- Keeps a small rubber stopper attached to a glass pH probe, so that it can't fall into food.
- Datum: the centre of the filling hole, in the side of a 12 mm glass shaft.
- Above, a cement bead begins 10.5 mm up the shaft, and the probe's head, 16 mm across, begins at 12 mm. Below, the shaft must be clear from 18 mm down.
- Stopper: a groove 3.5 mm across and 1.2 mm wide, starting 1.2 mm outside the glass, behind a 4.7 mm head.
- The stopper is pulled straight out by 6 mm, then swings 90° clear of the hole. Users pull on the stopper itself.
- With the stopper in, nothing may reach further than 20 mm from the shaft's axis.
- Water, salt solution, ethanol; -5 to 90 °C.
- 6,000 a year.

One soft moulding does the whole job: a collar on the shaft, a strap, and an eye for the stopper. It is TPE, injection moulded flat, so the bent strap springs outward and holds the pulled stopper away from the hole.

The collar has an 11.3 mm bore and grips the 12 mm shaft by about 6% of stretch. It is 1.6 mm tall and centred 9.5 mm above the hole, which puts it just under the cement.

The strap is 2.5 × 0.8 mm and about 26 mm long, ample for the 6 mm pull and the swing. Folded into a loop of 3 mm radius, it reaches 17.3 mm from the axis, and its surface strains by 0.4/3, or 13%, which TPE recovers from.

The eye is 6.4 mm across and 1.2 mm thick, to fill the groove. Its 3.5 mm hole stretches over the stopper's head once, at assembly.

CAD program (build123d, mm):

```python
"""Tether. Collar, strap and eye in one. It is moulded flat, so the strap springs out and holds the pulled plug clear of the port.

Drawn with the strap bent, as it sits with the plug in. The origin is the collar's centre, on the shaft's axis and 9.5 mm above
the centre of the filling hole; z points up and the hole faces -y. PORT_Z and COLLAR_Z are heights above the probe's tip.
"""

from math import cos, radians, sin
from build123d import *

SHAFT_D = 12
PORT_Z = 108
COLLAR_D, COLLAR_H, COLLAR_EDGE, COLLAR_Z = 15, 1.6, 0.7, 117.5
COLLAR_BORE = 11.3  # as moulded, before it is stretched over the shaft
STRAP_W, STRAP_T, LOOP_R, LOOP_ANGLE, LOOP_RISE = 2.5, 0.8, 3, 60, 2.3
EYE_D, EYE_T = 6.4, 1.2
PLUG_FLANGE_L = 1.2
EYE_BORE = 3.5
SHAFT_R = SHAFT_D / 2
PORT = Plane((0, -SHAFT_R, PORT_Z), x_dir=(1, 0, 0), z_dir=(0, -1, 0))
EYE = Plane((0, -SHAFT_R - PLUG_FLANGE_L, PORT_Z - COLLAR_Z), x_dir=PORT.x_dir, z_dir=PORT.z_dir)  # from the collar's centre


def collar_ring():
    with BuildPart() as collar:
        with BuildSketch(Plane.XZ) as section:
            with Locations((COLLAR_BORE / 2, 0)):
                Rectangle((COLLAR_D - COLLAR_BORE) / 2, COLLAR_H, align=(Align.MIN, Align.CENTER))
            fillet(section.vertices().group_by(Axis.X)[-1], COLLAR_EDGE)
        revolve(axis=Axis.Z)
    return collar.part


def strap_line():
    """The middle of the strap in (y, z): out of the collar, over the loop and down into the eye."""
    with BuildLine() as line:
        root = Line((COLLAR_EDGE - COLLAR_D / 2, 0), (-COLLAR_D / 2, 0))
        up = JernArc(root @ 1, root % 1, LOOP_R, -LOOP_ANGLE)
        rise = PolarLine(up @ 1, LOOP_RISE, direction=up % 1)
        loop = JernArc(rise @ 1, rise % 1, LOOP_R, 90 + 2 * LOOP_ANGLE)
        run = (EYE.origin.Y - EYE_T / 2 - (loop @ 1).X - LOOP_R * (1 - cos(radians(LOOP_ANGLE)))) / sin(radians(LOOP_ANGLE))
        back = PolarLine(loop @ 1, run, direction=loop % 1)
        JernArc(back @ 1, back % 1, LOOP_R, -LOOP_ANGLE)
    return line.wire()


middle = strap_line()
with BuildPart() as tether:
    add(collar_ring())
    with BuildSketch(Plane.YZ):
        with BuildLine():
            add(middle)
            offset(amount=STRAP_T / 2, side=Side.BOTH)
        make_face()
    extrude(amount=STRAP_W / 2, both=True)
    with BuildSketch(EYE):
        Circle(EYE_D / 2)
        Circle(EYE_BORE / 2, mode=Mode.SUBTRACT)
    extrude(amount=EYE_T)

result = tether.part
```
